A torch cable passes through the last joint of a robot's wrist. Design the liner that keeps the reducer's grease away from it. Datum: the reducer's front face, measured backward. The output has a 54 mm recess, 7 mm deep, then a 52 mm bore. The tool flange closes that face; it has its own recess, 46 mm across and 3.5 mm deep, in front of it. An O-ring, 50 x 1.5 mm, must be squeezed to 1.2 mm between liner and flange. Further back the liner passes through a hollow shaft of 47 mm bore that spins at 2,600 rpm, then a fixed 46 x 53 x 4 mm lip seal from 45 to 49 mm. The cable needs 44 mm clear. The liner turns with the output. Build rate: 1,500 a year.

Between the 44 mm cable way and the seal's 46 mm there is just 1 mm of wall, and the seal's lip rubs on it. Steel C45 suits both; the piece is turned from tube, plunge ground where the lip runs, from 45 to 49 mm back, so that no turning groove leads grease past it, and blackened.

The outside stays at 46 mm through the hollow shaft and leaves 0.5 mm all round. It ends 51 mm back, 2 mm beyond the seal. This end enters the seal first. The free lip is about 1 mm tighter than 46 mm, so a plain chamfer of 0.3 mm, which starts at 45.4 mm, can fold or cut it. The end therefore has a polished taper 1.5 mm long, down to 44.8 mm, just inside the free lip; it stops 0.5 mm short of the ground track. The bore's edge there is only deburred, by 0.1 mm, which leaves 0.3 mm of wall at the tip.

A collar of nearly 54 mm slides into the output's recess and rests on its shoulder. It is 5.8 mm long in a 7 mm recess, which leaves exactly the 1.2 mm that the O-ring needs. The tool flange then clamps collar and ring together, so no press fit or screw is needed.

In front, a spigot reaches 3 mm into the tool flange's recess and carries the bore on, with a gap of only 0.5 mm.

CAD program (build123d, mm):

```python
"""J6 sleeve, the liner. z = 0 is its rear end, 51 mm behind the reducer's front face, and z points forward.

HEAD_BACK (that rear end), HEAD_FACE (the front face) and J6_SHOULDER are measured forward from the wrist's centre.
"""

import math
from collections import namedtuple
from build123d import *

HEAD_BACK = 40
HEAD_FACE = 91
SLIP = 0.04
BACKLASH = 0.08
Metric = namedtuple("Metric", "pitch clear head socket")
M = {3: Metric(0.5, 3.4, 5.5, 2.5), 4: Metric(0.7, 4.5, 7, 3), 5: Metric(0.8, 5.5, 8.5, 4), 6: Metric(1, 6.6, 10, 5), 8: Metric(1.25, 9, 13, 6),
     10: Metric(1.5, 11, 16, 8), 16: Metric(2, 18, 24, 14), 20: Metric(2.5, 22, 30, 17)}
WAYS = {"+X": (1, 0, 0), "-X": (-1, 0, 0), "+Y": (0, 1, 0), "-Y": (0, -1, 0), "+Z": (0, 0, 1), "-Z": (0, 0, -1)}
Turned = namedtuple("Turned", "outer inner")
Hub = namedtuple("Hub", "u v r")  # a circle that an outline wraps round


def facing(up, point=(0, 0, 0)):
    """The plane through a point that looks along up."""
    return Plane(point, x_dir=(0, 1, 0) if up[1] == "X" else (1, 0, 0), z_dir=WAYS[up])


def across(axis, at):
    """The sketch plane across an axis: (y, z) across X, (x, z) across Y, (x, y) across Z."""
    return {"X": Plane.YZ.offset(at), "Y": Plane.XZ.offset(-at), "Z": Plane.XY.offset(at)}[axis]


def spots(axis, at, points):
    """Sketch points as places in the piece."""
    return [tuple(across(axis, at).from_local_coords(p)) for p in points]


def outline(*nodes):
    """A face of lines and tangent arcs, anticlockwise through corners (u, v, radius) and round Hubs."""
    def tangent(a, b):
        span = b[0] - a[0]
        way = span.normalized().rotate(Axis.Z, -math.degrees(math.asin((b[1] - a[1]) / span.length)))
        right = Vector(way.Y, -way.X)
        return a[0] + right * a[1], b[0] + right * b[1], way

    rings = [(Vector(n[0], n[1]), n.r if isinstance(n, Hub) else 0) for n in nodes]
    runs = [tangent(a, b) for a, b in zip(rings, rings[1:] + rings[:1])]
    bends = []
    for k, node in enumerate(nodes):
        (_, start, way), (end, _, onward) = runs[k - 1], runs[k]
        if not isinstance(node, Hub) and len(node) == 3:
            leg = node[2] * math.tan(math.radians(way.get_angle(onward)) / 2)
            start, end = start - way * leg, end + onward * leg
        bends.append((start, way, end))
    edges = []
    for (start, way, end), (onto, onward, _) in zip(bends, bends[1:] + bends[:1]):
        if (end - start).length > 1e-6:
            edges.append(Edge.make_tangent_arc(start, way, end))
        if (onto - end).dot(onward) <= 0:
            raise ValueError(f"two radii overlap near {tuple(end)}")
        edges.append(Edge.make_line(end, onto))
    return Face(Wire(edges))


def oblong(us, vs, r=0.0):
    return outline(*[(u, v, r) for u, v in ((us[0], vs[0]), (us[1], vs[0]), (us[1], vs[1]), (us[0], vs[1]))])


def slab(axis, sketch, start, end, mode=Mode.ADD):
    """Extrudes a sketch along an axis."""
    return extrude(across(axis, start) * sketch, end - start, dir=WAYS["+" + axis], mode=mode)


def rods(axis, centres, d, start, end, mode=Mode.ADD):
    """Round bosses or holes along an axis."""
    return add([Solid.make_cylinder(d / 2, abs(end - start), facing("+" + axis, p)) for p in spots(axis, min(start, end), centres)], mode=mode)


def lathe(profile, mode=Mode.ADD):
    """Revolves (diameter, z) points about Z."""
    return revolve(Face(Wire.make_polygon([(d / 2, 0, z) for d, z in profile])), Axis.Z, mode=mode)


def steps(start, *lengths):
    """A stepped profile from z = start: each (diameter, z) holds up to that z."""
    ends = [start] + [z for _, z in lengths]
    return [p for (d, z), before in zip(lengths, ends) for p in ((d, before), (d, z))]


def turned(outside, inside=(), edge=0.5):
    """The outer and the inner profile of a turned piece from z = 0, with a lead-in chamfer at each end."""
    def broken(points, way):
        (d0, z0), (d1, z1) = points[0], points[-1]
        return [(d0 + way * 2 * edge, z0), (d0, z0 + edge), *points[1:-1], (d1, z1 - edge), (d1 + way * 2 * edge, z1)]

    return Turned(broken(steps(0, *outside), -1), broken(steps(0, *inside), 1) if inside else [])


def turn(shape):
    lathe(shape.outer + (shape.inner[::-1] or [(0, shape.outer[-1][1]), (0, 0)]))


OUT = Mode.SUBTRACT


def machine(cuts):
    """Takes the machined features off the piece that is being built."""
    for cut in cuts:
        axis, sign = cut.up[1], int(cut.up[0] + "1")
        if cut.kind == "seat":
            rods(axis, cut.points, cut.size, cut.at, cut.at + sign * cut.depth, OUT)
        elif cut.kind == "flat":
            slab(axis, oblong(*cut.points, cut.size), cut.at, cut.at + sign * cut.depth, OUT)
        elif cut.kind == "slot":
            slab(axis, outline(*[Hub(*p, cut.size / 2) for p in cut.points]), cut.at, cut.at + sign * cut.depth, OUT)
        elif cut.kind == "lead":
            add([Solid.make_cone(cut.size / 2 - 0.5, cut.size / 2 + cut.depth, cut.depth + 0.5, facing(cut.up, p).offset(-cut.depth - 0.5)) for p in spots(axis, cut.at, cut.points)], mode=OUT)
        elif cut.kind == "sink":
            add([Solid.make_cone(0, cut.size / 2, cut.size / 2, facing(cut.up, p).offset(-cut.size / 2)) for p in spots(axis, cut.at, cut.points)], mode=OUT)
        else:
            holes = [Solid.make_cylinder(cut.size / 2, cut.depth, facing(cut.up, p).offset(-cut.depth)) for p in spots(axis, cut.at, cut.points)]
            if cut.kind == "tap":
                pitch = M[cut.size].pitch
                holes += [Solid.make_cylinder(tap_drill(cut.size) / 2, 3 * pitch, facing(cut.up, p).offset(-cut.depth - 3 * pitch)) for p in spots(axis, cut.at, cut.points)]
            add(holes, mode=OUT)


def tap_drill(size):
    return round(size - M[size].pitch + 0.01, 1)


def gear_outline(module, teeth):
    """Involute teeth of 20 degrees, the first one on +x."""
    pitch, angle = module * teeth / 2, math.radians(20)
    base, root, tip = pitch * math.cos(angle), pitch - 1.25 * module, pitch + module
    foot = max(base, root)

    def flank(r, k, side):
        roll = math.acos(base / max(r, base))
        a = 2 * math.pi * k / teeth + side * ((math.pi * module / 2 - BACKLASH) / (2 * pitch) + math.tan(angle) - angle - math.tan(roll) + roll)
        return (r * math.cos(a), r * math.sin(a))

    edges = []
    for k in range(teeth):
        for side in (-1, 1):
            edges.append(Edge.make_three_point_arc(*[flank(r, k, side) for r in (foot, pitch, tip)]))
            if foot > root:
                edges.append(Edge.make_line(flank(root, k, side), flank(foot, k, side)))
        edges += [Edge.make_line(flank(tip, k, -1), flank(tip, k, 1)), Edge.make_line(flank(root, k, 1), flank(root, k + 1, -1))]
    return Face(Wire(edges))


def tip_d(teeth):
    return teeth.module * (teeth.count + 2)


J6_COLLAR_D = 54
J6_SHOULDER = 84
J6_RING_ROOM = 1.2
J6_SLEEVE = turned([(46, J6_SHOULDER - HEAD_BACK), (J6_COLLAR_D - SLIP, HEAD_FACE - J6_RING_ROOM - HEAD_BACK), (46 - SLIP, 54)], [(44, 54)], 0.3)  # the wrist's clear bore of 44
LIP_START, LIP_TAPER, DEBURR = 44.8, 1.5, 0.1  # the rear end enters the lip seal, whose free lip is about 45 wide; the taper is polished
shape = J6_SLEEVE._replace(outer=[(LIP_START, 0), (46, LIP_TAPER), *J6_SLEEVE.outer[2:]], inner=[(44 + 2 * DEBURR, 0), (44, DEBURR), *J6_SLEEVE.inner[2:]])
cuts = ()
teeth = None

with BuildPart() as piece:
    turn(shape)
    if teeth:
        gaps = Face(Wire.make_circle(tip_d(teeth) / 2 + 1), [gear_outline(teeth.module, teeth.count).outer_wire()])
        slab("Z", gaps, teeth.start, teeth.end, OUT)
    machine(cuts)

result = piece.part
```
